- Links a drone's winch line to its parcel hook, and docks under the hub for flight.
- Datum: the dock's lower face; z points up, and the axis is the line.
- The dock is a funnel, 20 mm wide at z = 0, then bored 10.4 mm from z = 7 to 22. Above it is a 4 mm eye at z = 24.
- A 4 mm locking pin crosses at z = 13.5 and stops 3.3 mm from the axis.
- A 2 mm rubber ring cushions the upper stop at z = 0.
- An inductive sensor looks inward at z = −3.5, its face 13.2 mm from the axis. It has its full range, 2.5 mm, only on magnetic steel.
- The hook turns freely below, on a wall 5.25 mm thick with a 5.3 mm hole.
- The line is 1.5 mm braid, knotted.
- Load: 25 N, or 120 N in a snag. Outdoors; 40 a year.

The sensor rules out common stainless, which is barely magnetic. Ferritic 430 gives it full range and resists rust, though salt air can stain it. Everything but one cross hole is round, so the stem is turned from both ends.

A 24 mm flange, 2 mm thick, carries the rubber ring and passes the sensor with a gap of 1.2 mm. Above it the stem is 10 mm thick, 0.4 mm under the bore. Its tip is a cone down to 4 mm, which finds the funnel when the stem swings.

The neck is 6 mm thick and 5.9 mm long. Docked, the pin has 1.2 mm free above it, so the winch can lift the stem off the pin before it is drawn. Less the line's bore, the neck has 25 mm², and the docked 25 N pulls it at 1 MPa. The pin bears on one side only, about 4 mm off the axis; that bends the neck with 100 N mm, which adds 5 MPa at a section modulus of 21 mm³. A snag's 120 N passes through the 4 mm core of the clip's groove, at 10 MPa.

The line enters through a 2 mm hole from the tip, and its knot lies in a 4 mm cross hole below the neck. Under the flange a 5 mm spigot takes the hook, with a groove for a retaining clip and 0.35 mm of play.

The part in CadQuery (millimetres):

```python
"""Hook stem. Weights the line; the dock pin enters its neck, and the knot lies in its cross hole.

z = 0 is the flange's underside, which docks 4 mm below the dock's lower face.
dock_low and pin_z count from the plane of the drone's arms, 40 mm above that face.
"""

import cadquery as cq

dock_low = -40
pin_z = -26.5
stem_d, stem_flange_d, stem_flange_t, buffer_t, swivel_d, swivel_l, knot_z = 10, 24, 2, 2, 5, 5.6, 9
neck_d, line_hole, knot_d, clip_groove = 6, 2, 4, (4, 0.8)  # the groove takes a DIN 6799 clip
docked_z = dock_low - buffer_t - stem_flange_t


def half_section(*points):
    """Radius and height of a piece that is turned about Z."""
    return cq.Workplane("XZ").polyline(points).close()


neck_low, neck_top, stem_tip = pin_z - docked_z - 2.7, pin_z - docked_z + 3.2, 27
stem_outline = ((2, stem_tip), (stem_d / 2, neck_top + 1.3), (stem_d / 2, neck_top), (neck_d / 2, neck_top), (neck_d / 2, neck_low), (stem_d / 2, neck_low), (stem_d / 2, stem_flange_t),
                (stem_flange_d / 2, stem_flange_t), (stem_flange_d / 2, 0), (swivel_d / 2, 0), (swivel_d / 2, -swivel_l), (clip_groove[0] / 2, -swivel_l), (clip_groove[0] / 2, -swivel_l - clip_groove[1]),
                (swivel_d / 2, -swivel_l - clip_groove[1]), (swivel_d / 2, -swivel_l - 2), (swivel_d / 2 - 0.3, -swivel_l - 2.3))

line_bore = cq.Workplane("XY", origin=(0, 0, knot_z)).circle(line_hole / 2).extrude(stem_tip)
knot_bore = cq.Workplane("YZ", origin=(0, 0, knot_z)).circle(knot_d / 2).extrude((stem_d + 1) / 2, both=True)

stem = (
    half_section((0, stem_tip), *stem_outline, (0, stem_outline[-1][1]))
    .revolve(360, (0, 0, 0), (0, 1, 0))
    .cut(line_bore)
    .cut(knot_bore)
)

result = stem
```
